A mower's stereo camera needs a housing that survives a garden hose. Take x rearward, y from the middle and z from the ground. The module is 84 mm wide, spans z = 202 to 227 and is 25 mm deep to its lens tips; it gives off 2 W at its back. Two M3 screws from behind hold it at y = ±20, z = 212, and its lead leaves between them through a 6 mm seal. In front, at x = −80, a glazed frame closes the case on a 1.3 mm gasket with M3 screws at (y, z) = (±55.5, 195.5), (±51, 216.5) and (±43.5, 229). The case stands on two pads at z = 190, x = −66, y = ±30, each with an M3 screw from below. We build 20,000 a year.

The module's 2 W must leave through a sealed wall, so I make the case of aluminium A380 and let the module sit flat against the back. Die casting suits the volume and gives a thin, stiff box: side walls of 2.2 to 2.4 mm and a back of 2.5 mm, 28 mm deep overall. The outside leans 1.5° and the inside 2°, so it leaves the die toward the open front.

Each front screw gets an 8 mm post that merges with the wall. Its hole is blind, drilled 8 mm deep with 6.5 mm of thread, so water that follows a screw ends there. The two holes for the feet are blind as well. Only three holes pierce the case, all in the back: two of 3.4 mm for the module's screws, which need sealing washers, and one of 6 mm for the lead.

The drafted underside would rock on its pads, so two nearly level strips fill it out there. Holes are drilled and tapped in a jig after casting.

The part in CadQuery (millimetres):

```python
"""Camera case."""

import math
import cadquery as cq

SIDES = (-1, 1)


def tan(degrees):
    return math.tan(math.radians(degrees))


def oblong(x0, x1, y0, y1, r=0):
    return [(x0, y0, r), (x1, y0, r), (x1, y1, r), (x0, y1, r)]


def front(half):
    """A front outline (y, z) from its right half."""
    return [*half, *[(-y, *rest) for y, *rest in reversed(half)]]


CAMERA_X, CAMERA_DEPTH, CAMERA_Z = -80, 28, 190
CAMERA_FACE = front([(61, CAMERA_Z, 5), (61, 206, 8), (48, 234, 6)])  # (y, z)
CAMERA_SCREWS = [(s * y, z) for y, z in ((55.5, 195.5), (51, 216.5), (43.5, 229)) for s in SIDES]
CAMERA_FEET = [(-66, s * 30) for s in SIDES]
LENS_Z = 212
MODULE_SCREW_Y = 20


def outline(corners, x, inset=0):
    """A closed wire at x through corners (y, z, radius), moved inward by inset."""
    spots = [cq.Vector(x, y, z) for y, z, _ in corners]
    bends = []
    for k, spot in enumerate(spots):
        come = (spot - spots[k - 1]).normalized()
        go = (spots[(k + 1) % len(spots)] - spot).normalized()
        spot = spot + cq.Vector(1, 0, 0).cross(come + go) * (inset / (1 + come.dot(go)))
        if corners[k][2]:
            radius = corners[k][2] - inset
            half = math.acos(come.dot(go)) / 2
            leg = radius * math.tan(half)
            middle = spot + (go - come).normalized() * (radius * (1 / math.cos(half) - 1))
            bends.append((spot - come * leg, middle, spot + go * leg))
        else:
            bends.append((spot,))
    edges = []
    for bend, following in zip(bends, bends[1:] + bends[:1]):
        if len(bend) > 1:
            edges.append(cq.Edge.makeThreePointArc(*bend))
        edges.append(cq.Edge.makeLine(bend[-1], following[0]))
    return cq.Wire.assembleEdges(edges)


def along(corners, x0, x1, draft, inset=0):
    """A front outline (y, z) drawn along from x0 to x1, narrowing by draft."""
    end = inset + (x1 - x0) * tan(draft)
    return cq.Solid.makeLoft([outline(corners, x0, inset), outline(corners, x1, end)], True)


def make_camera_case():
    back = CAMERA_X + CAMERA_DEPTH
    case = cq.Workplane(obj=along(CAMERA_FACE, CAMERA_X, back, 1.5))
    for _, y in CAMERA_FEET:
        case = case.union(
            cq.Workplane(obj=along(oblong(y - 3.5, y + 3.5, CAMERA_Z, CAMERA_Z + 2), CAMERA_X, back, 0.5))
        )
    case = case.cut(cq.Workplane(obj=along(CAMERA_FACE, CAMERA_X, back - 2.5, 2, 2.2)))

    high = CAMERA_DEPTH - 1
    posts = [
        cq.Solid.makeCone(4, 4 + high * tan(2), high, cq.Vector(CAMERA_X, y, z), cq.Vector(1, 0, 0))
        for y, z in (*CAMERA_SCREWS, *[(y * 1.05, z) for y, z in CAMERA_SCREWS[2:]])
    ]
    posts += [
        along(oblong(y - 3.5, y + 3.5, CAMERA_Z - 5, CAMERA_Z + 10, 3), CAMERA_X, back - 1, -2)
        for _, y in CAMERA_FEET
    ]
    within = along(CAMERA_FACE, CAMERA_X, back, 1.5, 0.8)
    return case.union(cq.Workplane().newObject([post.intersect(within) for post in posts]))


def drilled(at, way, d, depth, tap):
    """A drilled hole with its drill point, widened to the 3 mm thread down to tap."""
    thread = [(1.5, -1), (1.5, tap)] if tap else []
    points = [(0, -1), *thread, (d / 2, tap or -1), (d / 2, depth), (0, depth + d / 2 * tan(31))]
    tool = cq.Workplane("XZ").polyline(points).close().revolve(360, (0, 0), (0, 1))
    return cq.Workplane(obj=tool.val().moved(cq.Plane(origin=at, normal=way).location))


CAMERA_HOLES = [
    *[((CAMERA_X, y, z), (1, 0, 0), 2.5, 8, 6.5) for y, z in CAMERA_SCREWS],
    *[((x, y, CAMERA_Z), (0, 0, 1), 2.5, 7, 6) for x, y in CAMERA_FEET],
    *[
        ((CAMERA_X + CAMERA_DEPTH, y, LENS_Z), (-1, 0, 0), d, 3, 0)
        for y, d in ((-MODULE_SCREW_Y, 3.4), (MODULE_SCREW_Y, 3.4), (0, 6))
    ],
]


def make_camera_housing():
    """The casting with its drilled and tapped holes; those for the bezel and the feet are blind."""
    housing = make_camera_case()
    for hole in CAMERA_HOLES:
        housing = housing.cut(drilled(*hole))
    return housing


result = make_camera_housing()
```
